Design the cover for a service opening in the top plate of a robot's head, above a circuit board; it must keep out splashed water, slurry and dilute cleaners to IP54 and come off for service. From the head's axis, on the plate's top face, the opening is a 90 × 34 mm slot with round ends, centred 80 mm ahead; round it lies a 2 mm O-ring in a groove 1.5 mm deep, whose outer edge measures 99.5 × 43.5 mm, and four blind M4 threads stand 43 mm to either side, 60 and 116 mm ahead. Both arms sweep 14 mm above the plate, their 106 mm round shoulder collars stand 66 mm to either side of the axis, the plate ends at 136 mm radius, and 200 covers are made a year.

The arms pass 14 mm above the plate, so the cover is 10 mm high and its M4 screws are countersunk. That leaves 4 mm.

It is milled from 6061 and anodised. The underside is one flat face that closes metal to metal and squeezes the O-ring by 0.5 mm. All four screws stand outside the ring, so water creeping along a thread stays outside too.

The screws are up to 86 mm apart, and the ring pushes the cover up between them. The rim therefore keeps the full 10 mm: for the same width it is (10 / 2.5)³ = 64 times as stiff as 2.5 mm sheet. Over the opening no such stiffness is needed, so the cover is hollowed there to a 2.5 mm roof, which takes off about 57 g.

The outline, 148 × 70 mm with round ends, surrounds ring and screws. Its ends pass the shoulder collars with 4 mm to spare, where square corners would come closer. The upper edge is rounded to 2 mm.

The model, in CadQuery:

```python
"""Hatch cover. Its origin lies on the plate's top face, 88 mm ahead of the head's axis; ahead is -Y."""

import cadquery as cq

CLEARANCE = {2: 2.4, 2.5: 2.9, 3: 3.4, 4: 4.5, 5: 5.5, 6: 6.6}
HATCH, HATCH_H, HATCH_EDGE, HATCH_Y = (148, 70), 10, 2, -88
HATCH_ROOF = 2.5
HATCH_SCREWS = (86, 56)
HATCH_OPENING = (90, 34)
HATCH_OPENING_Y = -80


def corners(width, depth, centre=(0, 0)):
    return [(centre[0] + i * width / 2, centre[1] + j * depth / 2) for i in (-1, 1) for j in (-1, 1)]


HATCH_HOLES = corners(*HATCH_SCREWS)


def countersink(body, points, thread):
    return (
        body.faces(">Z")
        .workplane(origin=(0, 0, 0))
        .pushPoints(points)
        .cskHole(CLEARANCE[thread], 2 * 1.12 * thread, 90)
    )


cover = cq.Workplane("XY").slot2D(*HATCH).extrude(HATCH_H)
cover = cover.faces(">Z").edges().fillet(HATCH_EDGE)

opening = (
    cq.Workplane("XY")
    .center(0, HATCH_OPENING_Y - HATCH_Y)
    .slot2D(*HATCH_OPENING)
    .extrude(HATCH_H - HATCH_ROOF)
)
cover = cover.cut(opening)
cover = countersink(cover, HATCH_HOLES, 4)

result = cover
```
